A servo motor and a gearbox are to be joined in line. Stations are in mm from the motor's face.

- Motor: flange 130 square, pilot 110 × 6, four 9 mm holes on a 145 circle at the corners. It weighs 5.5 kg and must come off without opening the gearbox.
- Gearbox: face at 45, 90 across, with a nose 59.95 in diameter reaching back to 37.5. M5 screws on an 80 circle, in line with the corners, pass through its 14 mm cover into threads.
- Between them turns a clamp hub, 50 across and 14 wide, centred at 29.5. Its M6 screw lies crosswise, 16 mm beside the axis, and takes a 5 mm key from one side.
- That screw must be reachable with everything assembled, and coolant mist must be kept out afterwards.
- Torque 13.8 N m. Mass counts.
- 3,000 a year.

Stiffness comes easily at 45 mm of length, so mass decides the material: 6061-T6 gives about 1.1 kg, where steel would weigh three times as much. All faces are flat or round, so the block is milled from plate. The 110.06 recess for the motor and the 60 mm bore for the gearbox's nose are cut in one set-up, which keeps the two shafts in line.

A square of 120 leaves 3 mm of metal between the M8 threads and the chamfered corners. The motor screws go into these threads from the motor's side. The gearbox screws are sunk from the same side down to 34, so 11 mm remains under their heads, and the motor comes off without loosening them.

The clamp screw is reached through an 11.5 mm hole, 16 beside the axis, wide enough for its 10 mm head. The hole's outer end is threaded M18 × 1.5 and counterbored for a plug, which then lies flush.

The part in OpenSCAD (millimetres):

```openscad
// Adapter block. The motor's face is z = 0.

$fn = 96;

LEAD_IN = 0.5;
DRILL_POINT = 140;
PITCH = [[3, 0.5], [4, 0.7], [5, 0.8], [6, 1], [8, 1.25], [18, 1.5]];
CORE = [[3, 2.5], [4, 3.3], [5, 4.2], [6, 5], [8, 6.8], [18, 16.5]];
CLEAR = [[3, 3.4], [4, 4.5], [5, 5.5], [6, 6.6], [8, 9]];
MOTOR_PILOT_D = 110;
MOTOR_PCD = 145;
BLOCK_SQ = 120;
BLOCK_T = 45;
BLOCK_CORNER = 7.5;
BLOCK_RECESS = 7;
BLOCK_POCKET_D = 98;
BLOCK_POCKET = 14;
BLOCK_BORE_D = 60;
BLOCK_SCREW_Z = 34;
BLOCK_SCREW_SINK_D = 9.5;
BLOCK_THREAD = 20;
RECESS_D = MOTOR_PILOT_D + 0.06;  // F8 for the motor's standard pilot
CLAMP_X = 16;
CLAMP_Z = 29.5;
PLUG_HEAD_T = 4;
PLUG_SINK_D = 24.5;
PLUG_L = 12;
ACCESS_D = 11.5;
COVER_PCD = 80;
EDGE = 0.4;
eps = 0.01;

function point_length(d) = d / 2 / tan(DRILL_POINT / 2);

function drill_depth(size, thread) = thread + 3 * lookup(size, PITCH);

// A blind tapped hole that runs down from z = 0, with its core hole and the drill's point.
module tapped_hole(size, thread) {
    deep = drill_depth(size, thread);
    core = lookup(size, CORE);
    rotate_extrude()
        polygon([
            [0, eps], [size / 2, eps], [size / 2, -thread], [core / 2, -thread],
            [core / 2, -deep], [0, -deep - point_length(core)]
        ]);
}

module outline() {
    hull() {
        square([BLOCK_SQ, BLOCK_SQ - 2 * BLOCK_CORNER], center = true);
        square([BLOCK_SQ - 2 * BLOCK_CORNER, BLOCK_SQ], center = true);
    }
}

module blank() {
    hull() {
        linear_extrude(BLOCK_T) offset(delta = -EDGE) outline();
        translate([0, 0, EDGE]) linear_extrude(BLOCK_T - 2 * EDGE) outline();
    }
}

module bore() {
    rotate_extrude($fn = 360)
        polygon([
            [0, -eps], [RECESS_D / 2 + LEAD_IN, -eps],
            [RECESS_D / 2 + LEAD_IN, 0], [RECESS_D / 2, LEAD_IN],
            [RECESS_D / 2, BLOCK_RECESS], [BLOCK_POCKET_D / 2, BLOCK_RECESS],
            [BLOCK_POCKET_D / 2, BLOCK_POCKET], [BLOCK_BORE_D / 2, BLOCK_POCKET],
            [BLOCK_BORE_D / 2, BLOCK_T - LEAD_IN], [BLOCK_BORE_D / 2 + LEAD_IN, BLOCK_T],
            [BLOCK_BORE_D / 2 + LEAD_IN, BLOCK_T + eps], [0, BLOCK_T + eps]
        ]);
}

difference() {
    blank();
    bore();

    for (a = [45:90:315]) rotate([0, 0, a]) {
        translate([COVER_PCD / 2, 0, -eps]) {
            cylinder(d = lookup(5, CLEAR), h = BLOCK_T + 2 * eps);
            cylinder(d = BLOCK_SCREW_SINK_D, h = BLOCK_SCREW_Z + eps);
        }
        translate([MOTOR_PCD / 2, 0, 0]) rotate([180, 0, 0])
            tapped_hole(8, BLOCK_THREAD);
    }

    // The way to the clamp screw, closed by a plug M18 x 1.5
    translate([CLAMP_X, -BLOCK_SQ / 2, CLAMP_Z]) rotate([90, 0, 0]) {
        translate([0, 0, -PLUG_HEAD_T])
            cylinder(d = PLUG_SINK_D, h = PLUG_HEAD_T + eps);
        tapped_hole(18, PLUG_HEAD_T + PLUG_L + 2.5);
        translate([0, 0, -(BLOCK_SQ / 2 - 15)])
            cylinder(d = ACCESS_D, h = BLOCK_SQ / 2 - 15 + eps);
    }
}
```
